Two people lift the leaf of a sheet-metal folder, each by a handle under one end of it, and 1,000 handles a year are needed, one form for both sides. With the leaf hanging, and measured from the hinge axis and the machine's middle, a rubber grip with a 26.2 mm bore, made to stretch by 3 %, lies parallel to the hinge, 487 mm below it and from 342 to 438 mm out; the handle is welded to the leaf's lower edge, 265 mm below the hinge, and on its way passes under a post that hangs from the leaf at 470 to 520 mm and is welded to it. Each person pulls with up to 400 N square to the leaf, a rod between the posts draws them together with up to 21 kN, of which the handles bear a share, and adjusting knobs begin 646 mm out.

A single bend joins the level grip to the leaf's edge. The tube is 27 mm across, which stretches the grip's bore by 3 %, with a 3 mm wall. The level part is straight for 139 mm, so the grip's 96 mm sit clear of the bend.

The bend's 80 mm radius, nearly three times the diameter, keeps the tube round. It turns through 80°, so the upper part leans outward by 10° and meets the leaf 587 mm from the middle, well short of the knobs. The top is milled level to butt against the leaf's edge.

A hand's 400 N bends the tube at the leaf with 400 × 222 / 1225 = 72 N/mm². The pull between the posts weighs more: I estimate up to 220 N/mm² from it, still to be tested. That is too near the yield of S235, so I use S355.

Turned over, the same handle serves the other side.

CAD program (CadQuery, mm):

```python
"""Handle. About the point where its two straights would meet; the top is cut level with the leaf's edge."""

import math
import cadquery as cq

WORK_Z = 860
SEGMENT_H = 115
LEAF_TOP = WORK_Z - SEGMENT_H
LEAF_H = 150
LEAF_Z = LEAF_TOP - LEAF_H
HANDLE_D, HANDLE_WALL, HANDLE_R, HANDLE_LEAN = 27, 3, 80, 10
HANDLE_X, HANDLE_Z = 548, 373  # where its two straights would meet
GRIP_X = 338
GRIP_END = 4
HANDLE_TIP = GRIP_X + GRIP_END - HANDLE_X


def polar(length, degrees, start=(0, 0)):
    return (start[0] + length * math.cos(math.radians(degrees)), start[1] + length * math.sin(math.radians(degrees)))


rise = LEAF_Z - HANDLE_Z
bend = HANDLE_R * math.tan(math.radians(90 - HANDLE_LEAN) / 2)  # from the meeting point to each end of the bend
path = (
    cq.Workplane("XY")
    .moveTo(HANDLE_TIP, 0)
    .lineTo(-bend, 0)
    .tangentArcPoint(polar(bend, 90 - HANDLE_LEAN), relative=False)
    .lineTo(*polar(rise + HANDLE_D / 2, 90 - HANDLE_LEAN))
)
handle = (
    cq.Workplane("YZ", origin=(HANDLE_TIP, 0, 0))
    .circle(HANDLE_D / 2)
    .circle(HANDLE_D / 2 - HANDLE_WALL)
    .sweep(path)
)
above = cq.Workplane("XZ", origin=(0, rise, 0)).rect(2 * HANDLE_R, 2 * HANDLE_R).extrude(-HANDLE_D)

result = handle.cut(above)
```
